The rover's plastic fenders hang on the wheel legs. This part sits inside the fender and spreads the clamping load over its thin skirt.

Measure from the leg's outer face and from the wheel's axle.

- The leg is 128 mm wide. It has four 6.6 mm holes, 44 mm to either side of its centre line, 342 and 368 mm above the axle. It is 20 mm thick there, and M6 x 30 screws come through from its inner side.
- The skirt lies on the leg's face. It is 2.8 mm thick and flat from 332 to 398 mm radius, with 8 mm holes in the same places so that it can shrink in the cold.
- The tread's edge runs 10 mm from the leg's face, from 392 mm radius outward.

Somebody may lean on the fender's outer edge with 250 N, 210 mm out from the leg. Eight a year. Nobody can hold a nut in there once the fender is closed.

Since a loose nut cannot be reached, the plate itself carries the threads: four M6, in line with the leg's holes. It is cut by laser from 6 mm 6061 plate and tapped.

Left loose, the plate would drop into the wheel before the screws bite, as much out of reach as a nut. So before the fender is closed, the plate is stuck to the skirt with a bead of neutral-cure silicone along each end, its threads in the middle of the 8 mm holes. The beads lie against the ends and not under the plate, so that the screws clamp it flat on the skirt. They cure before the fender goes onto the leg, and only have to hold the plate until the screws do.

It is as wide as the leg, 128 mm, and 44 mm high, with 9 mm beyond each row of holes. Its corners, rounded by 6 mm, stay inside 383 mm radius, so the plate lies wholly on the flat skirt and inside the tread.

Leaning on the fender gives 250 N x 0.21 m = 52 N m. The upper screws work 35 mm above the plate's lower edge, so each takes about 750 N, which 6 mm of thread carries easily.

Skirt and plate together stand 8.8 mm off the leg, 1.2 mm short of the tread's edge. The screws reach 10 mm, level with that edge, but they end inside 374 mm radius, 18 mm clear of the tread.

CAD program (build123d, mm):

```python
"""Fender plate: x across the leg, y up from the wheel's axle, z outward from the skirt, whose face is 2.8 mm off the leg's."""

import math
from build123d import *

LEG_W = 128
FENDER_SCREWS = [(x, y) for x in (-44, 44) for y in (342, 368)]


def path(points, radii, closed=False):
    """A line through the points, each corner rounded by its radius."""
    points, edges, corners = [Vector(p) for p in points], [], []
    for k, (p, r) in enumerate(zip(points, radii)):
        if not r:
            corners.append((p, None, p))
            continue
        a, b = (points[k - 1] - p).normalized(), (points[(k + 1) % len(points)] - p).normalized()
        half = math.acos(a.dot(b)) / 2
        corners.append((p + a * (r / math.tan(half)), p + (a + b).normalized() * (r / math.sin(half) - r), p + b * (r / math.tan(half))))
    for k, (start, middle, end) in enumerate(corners):
        if middle is not None:
            edges.append(Edge.make_three_point_arc(start, middle, end))
        if closed or k + 1 < len(corners):
            edges.append(Edge.make_line(end, corners[(k + 1) % len(corners)][0]))
    return Wire(edges)


def line(corners, closed=False):
    """A flat line through corners (x, y) or (x, y, radius)."""
    return path([c[:2] for c in corners], [c[2] if len(c) > 2 else 0 for c in corners], closed)


def outline(corners):
    return Face(line(corners, closed=True))


def rect(x0, x1, y0, y1, r=0):
    return outline([(x0, y0, r), (x1, y0, r), (x1, y1, r), (x0, y1, r)])


def disc(d, bore=0):
    return Face(Wire.make_circle(d / 2), [Wire.make_circle(bore / 2)] if bore else [])


def pad(faces, start, end, plane=Plane.XY, mode=Mode.ADD):
    """Extrudes sketch faces between two heights above a plane."""
    faces = faces if isinstance(faces, list) else [faces]
    extrude([plane.offset(start) * f for f in faces], amount=end - start, dir=plane.z_dir, mode=mode)


def pocket(faces, start, end, plane=Plane.XY):
    pad(faces, start, end, plane, Mode.SUBTRACT)


def holes(places, d, start, end, plane=Plane.XY):
    pocket([Pos(*p) * disc(d) for p in places], start, end, plane)


# Stuck to the skirt with a bead of silicone along each end before the fender is closed
with BuildPart() as plate:
    pad(rect(-LEG_W / 2, LEG_W / 2, FENDER_SCREWS[0][1] - 9, FENDER_SCREWS[1][1] + 9, 6), 0, 6)
    holes(FENDER_SCREWS, 6, 0, 6)

result = plate.part
```
